- Core of a driven wheel that pulls a 200 kg robot along a heating pipe. A polyurethane tread, 5 mm thick and 130 mm outside, is cast on it afterwards.
- Datum: the flange face of its hub; distances run toward the robot's middle.
- Hub: spigot 75.9 mm across and 10 mm long; eight M8 threads on a 104 mm circle, every other one for this wheel, the rest for the floor wheel on the flange's outer face.
- A fixed bearing housing, 68 mm across, lies on the same axis from 16 mm onward.
- The pipe is 51 mm across, centred at 40 mm, and wanders 5 mm each way.
- Other fixed parts begin at 95 mm.
- Load: 1,000 N on the pipe, 45 N m peak torque.
- Wet pipes; low mass is wanted. Quantity: 100 a year.

The wheel has to reach from the hub across the whole pipe while a fixed housing stands inside it. That makes it a thick ring.

The bore is 76 mm. It centres on the hub's spigot and clears the housing by 4 mm all round. At 75 mm width the ring covers the pipe even when that has wandered to 70.5 mm from the hub.

The outside is 120 mm, which leaves the tread its 5 mm. Four grooves, 1.2 mm deep, key the polyurethane against sideways push. Torque is left to the bond: 45 N m is 750 N at the surface, spread over more than 27,000 mm².

Four 9 mm holes take long M8 screws from the inner side. Eight 16 mm holes between them remove about 0.3 kg and leave 3 mm of wall to the bore and 1.8 mm under the grooves.

It is turned from 6061 hollow bar in one holding, so that outside and bore run true, then drilled.

The part in build123d (millimetres):

```python
"""Rail wheel."""

import math
from functools import cache
from build123d import *

CLEAR = {3: 3.4, 4: 4.5, 5: 5.5, 6: 6.6, 8: 9, 10: 11}  # clearance holes
RAIL_WHEEL_W = 75
WHEEL_BORE = 76
WHEEL_PCD = 104
RAIL_CORE, CORE_EDGE = 120, 1  # under the polyurethane tread
CORE_GROOVE, CORE_GROOVE_ZS = (117.6, 4.5), (8, 26, 44.5, 62.5)  # diameter and width; they key the tread
LOW = (Align.CENTER, Align.CENTER, Align.MIN)
HIGH = (Align.CENTER, Align.CENTER, Align.MAX)
UP = Rot(0, 0, 0)


def circle(pcd, count=4, start=45):
    return [(pcd / 2 * math.cos(math.radians(start + 360 * k / count)), pcd / 2 * math.sin(math.radians(start + 360 * k / count))) for k in range(count)]


def holes(d, points, on=UP, depth=None):
    """Holes square to the plane 'on': blind from it, or through a wall that lies at it."""
    with Locations(*[on * Pos(*p) for p in points]):
        Cylinder(d / 2, depth or 40, align=HIGH if depth else Align.CENTER, mode=Mode.SUBTRACT)


def ring(outer, bore, length, edge=0.5):
    with BuildPart() as part:
        Cylinder(outer / 2, length, align=LOW)
        Hole(bore / 2)
        if edge:
            chamfer(part.edges().filter_by(GeomType.CIRCLE), edge)
    return part.part


CORE_HOLE, CORE_PCD = 16, 98  # lighten it
CORE_HOLES = circle(CORE_PCD, start=15) + circle(CORE_PCD, start=75)


def core_grooves(mode):
    d, wide = CORE_GROOVE
    with Locations(*[(0, 0, z) for z in CORE_GROOVE_ZS]):
        add(washer(d, RAIL_CORE, wide), mode=mode)


@cache
def make_rail_wheel():
    with BuildPart() as wheel:
        add(ring(RAIL_CORE, WHEEL_BORE, RAIL_WHEEL_W, CORE_EDGE))
        core_grooves(Mode.SUBTRACT)
        holes(CLEAR[8], circle(WHEEL_PCD), Pos(0, 0, RAIL_WHEEL_W), RAIL_WHEEL_W)
        holes(CORE_HOLE, CORE_HOLES, Pos(0, 0, RAIL_WHEEL_W), RAIL_WHEEL_W)
    return wheel.part


@cache
def washer(bore, outer, thick):
    return ring(outer, bore, thick, 0)


result = make_rail_wheel()
```
